Up to six loose wires, a bundle of 4.6 mm at most, run through a steel tube in a robot joint and twist by up to 270° each way. We need something that keeps them off the metal and holds them at the tube's front end, so that the twist stays inside. It turns with the tube.

Datum is the rear face of a lip in the aluminium output flange. The lip is 3 mm thick with an 18 mm hole. Ahead of it is a recess 36 mm across and 8 deep, and nothing may stand out of that. Behind it is a 20 mm bore. The tube, 18 mm inside, is pushed into this bore afterwards and stops 1.5 mm behind the lip. It ends at 114.7. A metal ring with an 18.2 mm hole covers its end, up to 115.7. A circuit board, which stands still, begins at 119.

Some grease may creep in. 150 a year.

A long thin sleeve with a cable anchor on one end suits sintered PA12: it insulates, is smooth enough for loose wires, and comes out in one piece.

The sleeve is 17.6 mm outside, 0.2 mm clear of the tube all round, and 13 mm inside, which gives a 4.6 mm bundle room to coil. It ends at 116.7 mm, 1 mm past the metal ring, so no wire touches an edge, and 2.3 mm short of the board.

A collar of 19.6 x 1.5 mm fills the space between lip and tube. Once the tube is in, the sleeve can't move lengthwise. It could still turn, though: collar, lip and bore are all round, so the twisted wires could drag the sleeve round and carry their twist out past the tie. Epoxy prevents that: the collar is glued to the lip and bore just before the tube goes in, with both sides roughened and degreased first. The collar's rim alone gives 3.14 x 19.6 x 1.5 = 92 mm² of bond at a radius of 9.8 mm, which at a cautious 1 MPa holds 0.9 N m. Six wires would take less than 0.2 N m to twist, even if their cores were solid copper 1 mm thick (26 N mm each, at a shear stress of 100 MPa). A worn sleeve has to be broken out of the flange.

A tongue reaches forward through the lip's hole. It is 8 mm wide with a 4 mm waist, where a cable tie goes round it and the wires without sliding off. Its tip, 10.5 mm from the datum, stays inside the recess.

The model, in CadQuery:

```python
"""Large cable liner."""

import cadquery as cq

SPIGOT = 13
GAP = 1
LEAD_IN = 0.5
FRONT = -68
TUBE = 20
LINER = 13
RATCHET_Z = 27
RATCHET = 3
CLUTCH_SPRING = 2.5
SHIM = 1
CIRCLIP = 1.2
RING_H = 4
RING_LIP = 1
CIRCLIP_Z = RATCHET_Z + RATCHET + CLUTCH_SPRING + SHIM
SHAFT_END = CIRCLIP_Z + CIRCLIP + RING_H
RING_Z = (SHAFT_END - RING_H, SHAFT_END + 1)
TUBE_SEAT = 11
TONGUE = 3
TONGUE_W = 4
TONGUE_L = 10.5
TIE_AT = 6.5
LINER_COLLAR = 1.5

tube_seat = FRONT - GAP - SPIGOT + TUBE_SEAT
tube_length = RING_Z[1] + RING_H - tube_seat - LINER_COLLAR
tongue_face = TUBE / 2 - 1.2 - TONGUE


def tongue():
    """Stands on a frame, on its +x side; the tie lies in its waist."""
    x, waist = tongue_face, (TIE_AT - 2, TIE_AT + 2)
    half = [(TONGUE_W, -1), (TONGUE_W, waist[0]), (TONGUE_W / 2, waist[0]),
            (TONGUE_W / 2, waist[1]), (TONGUE_W, waist[1]), (TONGUE_W, TONGUE_L)]
    post = (
        cq.Workplane("YZ", origin=(x, 0, 0))
        .polyline(half + [(-y, z) for y, z in reversed(half)]).close()
        .extrude(TONGUE)
        .edges("|X").filter(lambda e: abs(e.Center().y) < TONGUE_W / 2 + 0.1)
        .fillet(1)
    )
    side = (
        cq.Workplane("XZ")
        .polyline([(x + 1, -1), (x + TONGUE, -1), (x + TONGUE, TONGUE_L), (x, TONGUE_L), (x, 0)]).close()
        .extrude(TONGUE_W, both=True)
        .edges("|Y and <X and >Z").fillet(1)
    )
    rod = cq.Workplane("XY", origin=(0, 0, -1)).circle(x + TONGUE - 0.05).extrude(TONGUE_L + 1)
    return post.intersect(side).intersect(rod)


bore, r, end = LINER / 2, TUBE / 2 - 0.2, LINER_COLLAR + tube_length + RING_LIP + 1

# the tube traps its collar in the flange, and epoxy keeps it from turning
liner = (
    cq.Workplane("XZ")
    .polyline([
        (bore + LEAD_IN, 0),
        (r, 0),
        (r, LINER_COLLAR),
        (r - 1, LINER_COLLAR),
        (r - 1, end - LEAD_IN),
        (r - 1 - LEAD_IN, end),
        (bore + LEAD_IN, end),
        (bore, end - LEAD_IN),
        (bore, LEAD_IN),
    ]).close()
    .revolve(360, (0, 0), (0, 1))
)

result = liner.union(tongue().rotate((0, 0, 0), (0, 1, 0), 180))
```
